Milk powder is tipped from sacks into a hopper with a turning stirrer in it. A guard must let the powder through and keep hands out. Datum: centre of the guard's underside, x across, y along the hopper.

- It goes in and out through a throat of 464 × 394 mm with 15 mm corners. At the middle of the throat's left wall (-x) the eye of the lid's stay stands 7 mm into it.
- Four brackets with M5 nuts carry it at x ±217, y ±160.
- Two stiffening ribs, 454 mm long, 24 mm high and 3 mm thick, stand across it at y ±63 and are welded on.
- The stirrer's fingers come to 123 mm below the underside. ISO 13857 applies: slots up to 20 mm wide need 120 mm.
- A 25 kg sack may be dropped across it, 250 N.
- Food powder; 150 a year.

The distance to the stirrer allows slots up to 20 mm wide and no more, so they are 20 mm, the widest that lets powder fall freely. There are 48 of them, in three rows of 16, each 112 mm long. Bars 6 mm wide remain between the slots and lands 14 mm wide between the rows. The two ribs stand on those lands and block no slot.

The guard is a tray of 458 × 388 mm, which clears the throat's walls by 3 mm on each side. The stay's eye leaves only 457 mm, so the tray can't pass it level: it goes in and out tilted, with its right side higher. At 15° it spans 458 × cos 15° + 26 × sin 15° = 449 mm. Its four edges are folded up by 26 mm; they stiffen the rim, and the ribs' ends meet them. One rib under the whole sack sees about 250 × 434 / 4 = 27 N m, or 94 MPa. That is the sack at rest. Let go just above the rib, it presses up to twice as hard and gives 188 MPa, against the 210 MPa or so at which 304 yields. A higher fall can bend the rib, so a full sack must be dropped on a first guard, from the height at which sacks are tipped, before more are cut.

Laser cutting suits so many slots without a tool. The sheet is 2 mm stainless steel 304, fit for food powder.

CAD program (build123d, mm):

```python
"""Guard grid: the tray, without the two ribs that are welded on. A sack of 25 kg at rest on one rib gives it 94 MPa."""

from build123d import *

CUT = Mode.SUBTRACT
CLEAR = {3: 3.4, 4: 4.5, 5: 5.5, 6: 6.6, 8: 9, 10: 11}  # ISO 273 medium
SHEET = 2
THROAT_LIP = 18
HOPPER_W = 500
HOPPER_L = 430
GRID_BOLTS = (434, 320)
GRID_SLOT = 20
GRID_PITCH = 26
GRID_ROW = 126
GRID_H = 26
GRID_W, GRID_L = HOPPER_W - 2 * THROAT_LIP - 6, HOPPER_L - 2 * THROAT_LIP - 6  # it lifts out through the top's throat


def folded(points, thickness, radius, plane=Plane.XZ):
    """Section of a bent sheet. The points run along one face, the metal lies to their left; radius is inside the bends."""
    near = [Vector(*p) for p in points]
    ways = [(b - a).normalized() for a, b in zip(near, near[1:])]
    lefts = [Vector(-w.Y, w.X) for w in ways]
    far = [p + (a + b) * (thickness / (1 + a.dot(b))) for p, a, b in zip(near, lefts[:1] + lefts, lefts + lefts[-1:])]
    radii = radius if isinstance(radius, list) else [radius] * (len(points) - 2)
    with BuildSketch(plane) as section:
        with BuildLine():
            Polyline(*near, *far[::-1], close=True)
        make_face()
        for k, r in enumerate(radii, 1):
            inner, outer = (far[k], near[k]) if ways[k - 1].cross(ways[k]).Z > 0 else (near[k], far[k])
            fillet(section.vertices().sort_by_distance(inner)[0], r)
            fillet(section.vertices().sort_by_distance(outer)[0], r + thickness)
    return section.sketch


def circles(d, places, plane=Plane.XY):
    with BuildSketch(plane) as holes:
        with Locations(*places):
            Circle(d / 2)
    return holes.sketch


def corners(w, h):
    return [(x * w / 2, y * h / 2) for x in (-1, 1) for y in (-1, 1)]


def channel(w, h):
    """Outer face of a U that opens upward."""
    return [(-w / 2, h), (-w / 2, 0), (w / 2, 0), (w / 2, h)]


with BuildPart() as grid:
    extrude(folded(channel(GRID_W, GRID_H), SHEET, SHEET), GRID_L / 2 - 3 * SHEET, both=True)
    extrude(folded(channel(GRID_L, GRID_H), SHEET, SHEET, Plane.YZ), GRID_W / 2 - 3 * SHEET, both=True)
    with BuildSketch():
        with GridLocations(GRID_PITCH, GRID_ROW, 16, 3):
            SlotOverall(GRID_ROW - 14, GRID_SLOT, rotation=90)
    extrude(amount=SHEET, mode=CUT)
    extrude(circles(CLEAR[5], corners(*GRID_BOLTS)), SHEET, mode=CUT)

result = grid.part
```
